Hang a robot's electronics over its battery. Origin: top faces of four M5 rubber mounts at x ±145, y ±207 mm. Battery top: z −159. Room below the mounts: x −200 to 185, y −160 to 192.

Units, 6.8 kg together, size at centre: 196×106 (−65,125); 132×36 (−97,−72), (−97,−20); 112×42 (−107,−125); 104×30 (109,150), (109,108); 104×38 (109,62); 52×44 (13,−24); 40×56 (77,−98); 66×45 (13,−72); 40×40 (−143,46); 62×44 (−78,46); 76×42 (1,−124); 68×44 (1,46); 44×36 (141,−128), (141,−88).

Each takes two M4 screws 5.5 beyond its x ends, 6 inside its edge: +y at the −x end, −y at the +x end. Circuit board: M3, 90×80 about (113,−22). Cables cross the −y side at (x,z) (53,−102), (103,−37), (153,−95), in 22 mm grommets.

20 mm steps at speed must not drive it into the battery. 200 yearly.

The floor has to hang low for headroom yet stay off the battery, so its stiffness sets the sheet. It spans 340 mm between side walls and carries about 75 N with its own weight. In 2.66 mm 5052, 352 mm long, it sags 1.0 mm at 1 g, taken as simply supported. In 1.52 mm it would sag about 5 mm and touch below 1.5 g.

One sheet, laser cut and folded four times, makes the tray: an ear on each pair of mounts, a wall down each side and the floor. The floor's underside is 10 mm above the battery, and nuts and screw ends leave 7.8. The walls stand at y −154 and 186, 6 mm inside the room allowed. Both ends are open for cables.

Thirty-two 5.4 mm holes take M4 clinch nuts, so every unit is screwed from above. Two of them, at x 168.5, set where the floor ends: such nuts need about 6.9 mm from centre to edge or the edge bulges, and an end at x 175 would leave 6.5. The tray therefore runs to x 176, which leaves 7.5. Four 4.2 mm holes take the board's standoffs, and three 22 mm holes the grommets. Aluminium keeps the hanging weight down and needs no coat inside the body.

The part in build123d (millimetres):

```python
"""Electronics tray, drawn where it hangs in the robot: the brief's origin lies at (325, 0, 505.02)."""

import math
from build123d import *

SIDES = (-1, 1)  # left, right
CLEAR = {3: 3.4, 4: 4.5, 5: 5.5, 6: 6.6, 8: 9, 10: 11}  # ISO 273 medium
CLINCH = {3: (4.2, 6.3, 1.5), 4: (5.4, 7.9, 2.0)}  # self-clinching nuts: hole, body, height
RIVET_HEAD = 1
SKIN = 1.52
TRAY_T = 2.66
TUBE = 30
FRAME_Y = 222
FRAME_TOP = 492.5
RAIL_Y = FRAME_Y - TUBE / 2
TRAY_MOUNT_X = (180, 470)
SHELF_Z = FRAME_TOP + RIVET_HEAD + SKIN
RELEASE_X = 378
ISOLATOR_X = 428
INLET_X = 478
SERVICE_Z = 403
TRAY_X0, TRAY_X1, TRAY_LEFT, TRAY_RIGHT, TRAY_Z, TRAY_EAR, BUFFER_H = 149, 501, -154, 186, 356, 220, 10  # both ends lie 7.5 from the nearest clinch nuts, which need 6.9
TRAY_FLOOR = TRAY_Z + TRAY_T
UNITS = {  # middle, size and number of sockets of each boxed unit on the tray
    "Computer": ([(260, 125)], (196, 106, 84), 4),
    "Servo drive": ([(228, -72), (228, -20)], (132, 36, 82), 6),
    "Converter": ([(218, -125)], (112, 42, 104), 3),
    "Network switch": ([(434, 150)], (104, 30, 76), 6),
    "Router": ([(434, 108)], (104, 30, 76), 4),
    "Video recorder": ([(434, 62)], (104, 38, 90), 5),
    "Contactor": ([(338, -24)], (52, 44, 62), 4),
    "Precharge module": ([(402, -98)], (40, 56, 30), 2),
    "Safety relay": ([(338, -72)], (66, 45, 100), 16),
    "Slope sensor": ([(182, 46)], (40, 40, 30), 1),
    "Sonar monitor": ([(247, 46)], (62, 44, 60), 6),
    "Fuse block": ([(326, -124)], (76, 42, 38), 4),
    "Branch fuse block": ([(326, 46)], (68, 44, 44), 8),
    "Charge diode": ([(466, -128), (466, -88)], (44, 36, 24), 2),
}
EAR = (10.5, 12, 3)
EAR_HOLE = 5.5
BOARD_X = 438
BOARD_Y = -22
BOARD_HOLES = (90, 80)
TRAY_PORT_D = 22
FEED_Z = 468
CHARGE_Z = 410
TOP = (Align.CENTER, Align.CENTER, Align.MAX)
UP = (0, 0, 1)


def spot(point, normal=UP, x_dir=None):
    """A place on a face; its z points out of the face."""
    return Plane(point, x_dir or ((0, 1, 0) if abs(Vector(normal).X) > 0.99 else Vector(1, 0, 0) - Vector(normal) * Vector(normal).X), normal).location


def corners(w, h=None):
    return [(u * w / 2, v * (h or w) / 2) for u in SIDES for v in SIDES]


def lifted(places, by):
    return [place * Pos(0, 0, by) for place in places]


def holes(places, d, depth):
    with Locations(*places):
        Cylinder(d / 2, depth, align=TOP, mode=Mode.SUBTRACT)


def folded(facets, thickness, inward):
    """A sheet folded at a radius of one thickness. facets: (corners of the outer face, number of the facet that it is bent from).
    The metal lies toward inward of the first facet. Other edges that meet are left open for a corner weld."""
    rings = [[Vector(*p) for p in points] for points, _ in facets]

    def normal(ring):
        return sum((a.cross(b) for a, b in zip(ring, ring[1:] + ring[:1])), Vector()).normalized()

    def shared(i, j):
        edges = lambda ring: list(zip(ring, ring[1:] + ring[:1]))
        return [(a, b, (a - c).length < 1e-6) for a, b in edges(rings[i]) for c, d in edges(rings[j]) if min((a - c).length + (b - d).length, (a - d).length + (b - c).length) < 1e-6]

    for k, (_, parent) in enumerate(facets):
        if shared(k, parent)[0][2] if k else normal(rings[0]).dot(Vector(inward)) > 0:
            rings[k].reverse()
    normals, faces, bends = [normal(ring) for ring in rings], [], []
    for i, ring in enumerate(rings):
        face = Face(Wire.make_polygon(ring))
        for j in range(len(rings)):
            for a, b, _ in shared(i, j) if i != j else []:
                along = (b - a).normalized()
                into, angle = normals[i].cross(along), math.radians(normals[i].get_angle(normals[j]))
                convex = normals[j].dot(into) < 0
                bent = j == facets[i][1] or i == facets[j][1]
                radius = thickness * (2 if convex else 1)
                back = radius * math.tan(angle / 2) if bent else thickness * math.tan(angle / 2) + 0.2
                past = 2.5 * thickness if bent else thickness
                start, end, depth = a - along * past, b + along * past, back
                face -= Face(Wire.make_polygon([start - into * 0.01, end - into * 0.01, end + into * depth, start + into * depth]))
                if bent:
                    for tip, way in ((a, -1), (b, 1)):
                        if face.is_inside(tip + along * way * (past + 0.1) + into * (back + thickness)) and face.is_inside(tip + along * way * (past + 0.1) + into * 0.05):
                            relief = [tip, tip + along * way * past]
                            face -= Face(Wire.make_polygon(relief + [p + into * (back + thickness) for p in relief[::-1]]))
                    bends.append((i, j, a + into * back, along, angle, radius if convex else -radius, (b - a).length))
        faces.append(max(face.faces(), key=lambda f: f.area))

    def span(i, start, along, length):
        """How far the facet's edge runs along the line where its bend begins."""
        on = [(Vector(v) - start).dot(along) for v in faces[i].vertices() if (Vector(v) - start).cross(along).length < 1e-4]
        on = [s for s in on if -3 * thickness < s < length + 3 * thickness]
        return max(min(on), 0), min(max(on), length)

    solids = [Solid.extrude(face, -n * thickness) for face, n in zip(faces, normals)]
    for i, j, start, along, angle, radius, length in bends:
        if i == facets[j][1]:
            other = next(bend for bend in bends if bend[:2] == (j, i))
            mine, theirs = span(i, start, along, length), span(j, *other[2:4], length)
            a, b = start + along * max(mine[0], length - theirs[1]), start + along * min(mine[1], length - theirs[0])
            strip = Face(Wire.make_polygon([a, b, b - normals[i] * thickness, a - normals[i] * thickness]))
            solids.append(Solid.revolve(strip, math.degrees(angle), Axis(start - normals[i] * radius, normals[i].cross(normals[j]))))
    return solids[0].fuse(*solids[1:], tol=1e-4).clean()


TRAY_MOUNTS = [spot((x, s * RAIL_Y, SHELF_Z)) for s in SIDES for x in TRAY_MOUNT_X]


def ear_holes(w, l):
    return [(s * (w / 2 + EAR_HOLE), -s * (l - EAR[1]) / 2) for s in SIDES]


UNIT_NUTS = [spot((x + u, y + v, TRAY_FLOOR)) for places, size, _ in UNITS.values() for x, y in places for u, v in ear_holes(*size[:2])]
BOARD_POSTS = [spot((BOARD_X + u, BOARD_Y + v, TRAY_FLOOR)) for u, v in corners(*BOARD_HOLES)]
TRAY_PORTS = [spot((x, TRAY_LEFT, z), (0, -1, 0)) for x, z in ((RELEASE_X, SERVICE_Z), (ISOLATOR_X, FEED_Z), (INLET_X, CHARGE_Z))]

top = SHELF_Z + BUFFER_H
path = [(-TRAY_EAR, top), (TRAY_LEFT, top), (TRAY_LEFT, TRAY_Z), (TRAY_RIGHT, TRAY_Z), (TRAY_RIGHT, top), (TRAY_EAR, top)]
facets = [([(TRAY_X0, *a), (TRAY_X1, *a), (TRAY_X1, *b), (TRAY_X0, *b)], k - 1 if k else None) for k, (a, b) in enumerate(zip(path, path[1:]))]
with BuildPart() as tray:
    add(folded(facets, TRAY_T, UP))
    holes(lifted(TRAY_MOUNTS, BUFFER_H + TRAY_T), CLEAR[6], TRAY_T)
    holes(UNIT_NUTS, CLINCH[4][0], TRAY_T)
    holes(BOARD_POSTS, CLINCH[3][0], TRAY_T)
    holes(TRAY_PORTS, TRAY_PORT_D, TRAY_T)

result = tray.part
```
